A slewing drive that turns heavy panes stands on a 184 × 118 mm base, 25 mm thick, whose top must sit 140 mm above a steel channel. Two upright parts carry it, one on each side, with their inner faces 120 mm apart; the rest of the gap is shimmed. Two 6 mm webs close them to a box: they stand across the gap, with their middles 86 mm each side of the base's middle, and are welded to both parts and to the channel. The base rests on them. In each long edge of the base, 13 mm below its top, are four M12 threads at 34 and 74 mm each side of the middle, and a 12 mm dowel hole in the middle. The channel's top is flat out to 70 mm from its centreline. At the channel, a pane tips the drive with 4.4 kN m along the base's length, or 3.5 kN m across it. A machine has two of these; 120 a year.

Tipped across, one bracket is pulled and the other pushed: 3.5 kN m over the 130 mm between their middles is 27 kN each. The pane's weight also pushes the drive sideways; the webs take that in their own plane, and without them it would bend the brackets across their thickness. The bracket is a flat S355 plate, 184 × 140 × 10 mm, standing on edge and welded to the channel. At 10 mm thick it fills the channel's flat from 60 to 70 mm exactly, and stays off the rounded corner.

Three 24 mm holes cross it 90 mm below the top. There 184 − 72 = 112 mm of width is left, and the pull gives 27,000 / 1,120 = 24 MPa. Lengthwise, each plate takes 2.2 kN m on edge, about 50 MPa.

Along the top run four 13.5 mm holes for the screws and a 12 mm hole in the middle, reamed after welding. The screws clamp and the dowel fixes the position, so the drive goes back to the same place after service. Laser cutting gives the whole outline in one pass.

The part in CadQuery (millimetres):

```python
"""Rotator bracket, drawn lying flat: y points up, and y = 0 is its top edge, level with the base's top."""

import cadquery as cq

CLEAR = {3: 3.4, 4: 4.5, 5: 5.5, 6: 6.6, 8: 9, 10: 11, 12: 13.5, 16: 17.5, 20: 22}
YOKE_T = 10
CRADLE_Z = (-83, 40)
BRACKET_X = 92
BRACKET_EDGE = 13
BRACKET_SCREWS = (-74, -34, 34, 74)
ROTATOR_Z = 180

BRACKET_HOLES = [(x, -BRACKET_EDGE) for x in BRACKET_SCREWS]

plate = (
    cq.Workplane("XY", origin=(0, CRADLE_Z[1] - ROTATOR_Z, 0))
    .box(2 * BRACKET_X, ROTATOR_Z - CRADLE_Z[1], YOKE_T, centered=(True, False, True))
    .edges("|Z")
    .fillet(3)
    .faces(">Z")
    .workplane(origin=(0, 0, 0))
    .pushPoints(BRACKET_HOLES)
    .hole(CLEAR[12])
    .pushPoints([(0, -BRACKET_EDGE)])
    .hole(12)
    .pushPoints([(x, -90) for x in (-50, 0, 50)])
    .hole(24)
)

result = plate
```
